- Design the top plate of a six-axis positioning stage, 150 a year. Customers screw fixtures to it, and three ball joints carry it.
- Datum: centre axis and underside.
- Ball seats: three, 8 mm across and 5 mm high, let into the underside at 52.2 mm radius, 120° apart, their upper ends 5.5 mm above it.
- Fork springs: one under each seat, flat against the underside from 33 to 55 mm radius and 12 mm wide. Two M2 screws hold each, at 36.7 mm radius, 2.8 mm either side of its centreline, reaching 3.1 mm in. Nothing may press on the forks from above.
- Fixtures: M2 screws on a 15 mm grid, on a top at least 110 mm across and no more than 17 mm above the underside.
- Light: a clear 45 mm round path through the middle.
- Load: 4 N on top, not always central, and 2 N sideways. Friction drives lift the plate too, so its weight counts.
- Clean room air, 15 to 35 °C.

The seats fix more of this plate than the payload does. It is a ring milled from 6061-T6 plate. At 70 cm³ it weighs about 0.19 kg; in steel it would put 3.5 N more on the legs, almost a second payload.

- **Diameter, 125 mm.** The seat pockets reach 52.2 + 4 = 56.2 mm radius, so a 110 mm plate would cut through them. This one leaves 6.3 mm outside.
- **Thickness, 7 mm.** The pockets are 5.5 mm deep, which leaves 1.5 mm above them. A 2.5 mm hole runs on from each to the top.
- **Opening, 50 mm.** It stands 2.5 mm clear of the light path all round.
- **Grid.** It is shifted by half a pitch, so its rows run 7.5 mm either side of the fork that lies along it, whose edges are at 6 mm. Two threads still fall over the other forks. They are blind, 4.3 mm deep, so a long screw cannot push on a spring. Twelve more M2 threads lie near the rim, off the grid.
- **Fork threads.** These are blind too, and leave the top closed.

The part in build123d (millimetres):

```python
"""Platform."""

from math import radians, tan
from build123d import *

OPENING = 50
EDGE = 0.5
JACKPOST = 2.18
PITCH = {1.6: 0.35, 2: 0.4, JACKPOST: 0.454, 2.5: 0.45, 3: 0.5}
FLOOR = 4.5
RAIL_H = 6
RAISE = 0.5
KEY_H = 0.5  # in the legs below this plate, a slide's rail stands so far into the part it carries
BODY_H = FLOOR + RAIL_H
STAGE_H = BODY_H + RAISE
RAIL_TOP = STAGE_H + KEY_H
SLOPE, GUIDE_R, GUIDE_Z = 30, 82.5, 47.5  # each leg's sloping top slide: its angle, then the middle of its underside, as radius and height above the whole stage's underside
ON_SLOPE = Pos(GUIDE_R, 0, GUIDE_Z) * Rot(0, -SLOPE, 0)
STEP_H = 9.5
FOOT_T = 1.5
POST_X = -15.5
POST_H = 11.2
FORK_THREAD = 4.3
CUP_D = 8
CUP_DEPTH = 5.5
FORK_SCREWS = [(-15.5, -2.8), (-15.5, 2.8)]
BALL_R, _, BALL_Z = (ON_SLOPE * Pos(POST_X, 0, RAIL_TOP + STEP_H + FOOT_T + POST_H)).position
PLATFORM_D = 125
PLATFORM_T = 7
VENT_D = 2.5
GRID = 15
PAYLOAD_HOLES = [(i * GRID, (j + 0.5) * GRID) for i in range(-3, 4) for j in range(-4, 4) if 4 < i * i + (j + 0.5) ** 2 < 16]
PAYLOAD_HOLES += [(i * x, j * y) for x, y in ((59, 7.5), (54, 21), (7.5, 59)) for i in (-1, 1) for j in (-1, 1)]
BLIND_HOLES = [(-GRID, s * 2.5 * GRID) for s in (-1, 1)]  # these two lie over forks
OPEN_HOLES = [hole for hole in PAYLOAD_HOLES if hole not in BLIND_HOLES]
ON_FLOOR = (Align.CENTER, Align.CENTER, Align.MIN)


def blind(d, depth, tapped=True, point=140):
    """A blind hole below z = 0 with its drill point; under a thread or a reamed seat the core runs two pitches on."""
    pitch = PITCH[d] if tapped else 0
    core, floor = (d - pitch) / 2, -depth - 2 * pitch
    with BuildPart(mode=Mode.PRIVATE) as hole:
        with BuildSketch(Plane.XZ):
            Polygon((0, 0), (0, floor - core / tan(radians(point / 2))), (core, floor), (core, 0), align=None)
            Rectangle(d / 2, depth, align=(Align.MIN, Align.MAX))
        revolve(axis=Axis.Z)
    return hole.part


m2 = blind(2, FORK_THREAD)
with BuildPart() as platform:
    Cylinder(PLATFORM_D / 2, PLATFORM_T, align=ON_FLOOR)
    Hole(OPENING / 2)
    chamfer(platform.edges().filter_by(GeomType.CIRCLE), EDGE)
    with Locations(*OPEN_HOLES):
        Hole(2 / 2)
    with Locations((0, 0, PLATFORM_T)), Locations(*BLIND_HOLES):
        add(m2, mode=Mode.SUBTRACT)
    with PolarLocations(BALL_R, 3), Locations(Rot(180, 0, 0)):
        CounterBoreHole(VENT_D / 2, CUP_D / 2, CUP_DEPTH)
        with Locations(*FORK_SCREWS):
            add(m2, mode=Mode.SUBTRACT)

result = platform.part
```
